This part clamps a drone's propeller to its motor and shields the hub from above. Heights are from the hub's top face.

- Hub: about 35 mm across at the top, with open pockets round a centre boss 11 mm across, between six ribs that end flush with it. Along the blades the pockets reach nearly 44 mm across, just below the top. Water must still be able to leave the pockets at the top.
- Shaft: 5.94 mm, ending at +1, with an M4 thread 11 mm deep in its end. A button-head screw, its head 7.6 mm across, pulls the cover down.
- The clamping force must go into the hub and never stop on the shaft.
- Thrust pulls upward with up to 27 N; speed reaches 9,900 rpm, so it must sit centred.
- Salt spray, and frequent removal by crews.
- 4,000 a year.

It spins at 9,900 rpm, so I want a round part that centres itself, turned from 6061 bar and anodised against salt.

A neck 14 mm across presses on the hub's boss and the roots of its ribs. Inside it a recess of 6.1 mm fits over the shaft's end and centres the cover. The recess is 2 mm deep and the shaft stands only 1 mm proud, so 1 mm stays free and the whole clamping force reaches the hub.

Above the neck is a disc 35 mm across, as wide as the hub's top. It stands 3 mm clear, which shields the pockets and leaves a gap all round for water. Only at the roots of the two blades do the pockets reach past the disc, by just over 4 mm, and stay open to above. To shield them there too, the disc must grow to 44 mm. The top is slightly domed, with a rounded edge and a flat 11 mm across for the screw's head. The hole is 4.3 mm. With 7 mm of total height, a 16 mm screw reaches 10 mm into the shaft.

The part in build123d (millimetres):

```python
"""Hub cover."""

from build123d import *

SHAFT_D = 6
HUB_BOSS_D = 11
COVER_D, COVER_H, COVER_GAP, COVER_BORE = 35, 4, 3, 4.3  # the cover stands clear of the hub, on its neck
COVER_NECK_D, COVER_PILOT_D, COVER_PILOT_L = 14, SHAFT_D + 0.1, 2  # the neck centres on the shaft's end


def half_section(corners):
    """The half section of a round piece from (radius, z) corners; a third number rounds that corner."""
    with BuildSketch(Plane.XZ) as section:
        with BuildLine():
            Polyline(*[corner[:2] for corner in corners], close=True)
        make_face()
        for radius, z, *rounding in corners:
            if rounding:
                fillet(section.vertices().sort_by_distance((radius, z, 0))[0], rounding[0])
    return section.sketch


COVER_TOP = COVER_GAP + COVER_H
COVER_UNDERSIDE = [(COVER_NECK_D / 2 - 0.3, 0), (COVER_NECK_D / 2, 0.3), (COVER_NECK_D / 2, COVER_GAP), (COVER_D / 2 - 0.3, COVER_GAP), (COVER_D / 2, COVER_GAP + 0.3)]
COVER_DOME = [(COVER_D / 2, COVER_TOP - 1.3, 1.5), (HUB_BOSS_D / 2, COVER_TOP)]
COVER_PILOT = [(COVER_PILOT_D / 2 + 0.3, 0), (COVER_PILOT_D / 2, 0.3), (COVER_PILOT_D / 2, COVER_PILOT_L), (COVER_BORE / 2, COVER_PILOT_L)]
corners = [*COVER_UNDERSIDE, *COVER_DOME, (COVER_BORE / 2, COVER_TOP), *COVER_PILOT[::-1]]

with BuildPart() as piece:
    revolve(half_section(corners), axis=Axis.Z)

result = piece.part
```
